- Job: keep rain and hose water out of an opening in a mower's electronics lid, under a heat sink that is screwed over it.
- Datum: middle of the opening, on the lid's flat top.
- The opening is 58.3 x 52.3 mm at that face, with corners of about 3 mm. A thermal pad fills its middle and must stay free.
- The sink's flat base covers 90 x 97.8 mm. Four round stops, up to 8.6 mm across at (±28, ±40), hold it 2.0 mm above the lid.
- The lid is a 3 mm plastic wall and must not bow.
- No motion. About 7 W passes through the sink; the air is at -10 to 55 °C.
- It must stay in place on the lid while the sink is lowered.
- Needed: 10,000 a year.

The gap is fixed at 2 mm by the stops, so the seal only has to fill it without pushing hard. Closed-cell foam 3 mm thick is squeezed by a third. Solid rubber at that squeeze would bow the lid's wall between the screws.

The ring is 70 x 64 mm outside and 60 x 54 mm inside, 5 mm wide throughout. Its area is about 1,180 mm². At roughly 0.05 MPa it pushes back with 60 N, 15 N for each of the four screws.

The inner edge stands about 0.85 mm back from the opening, so a slightly crooked ring doesn't hang over it or touch the thermal pad. The outer edge passes the stops by more than 3 mm. Rounded corners keep the width even.

It is cut from self-adhesive sheet on a steel-rule die, which costs little, and its sticky face holds it on the lid during assembly.

CAD program (CadQuery, mm):

```python
"""Sink gasket."""

import cadquery as cq

GASKET_W = 4
FOAM_T = 3
SPREADER_L = 54
SPREADER_W = 48


def oblong(length, width, r):
    return cq.Workplane("XY").rect(length, width).extrude(FOAM_T).edges("|Z").fillet(r)


def spreader_window(more=0):
    return oblong(SPREADER_L + 4 + 2 * more, SPREADER_W + 4 + 2 * more, 3 + more)


gasket = spreader_window(GASKET_W + 2).cut(spreader_window(1))

result = gasket
```
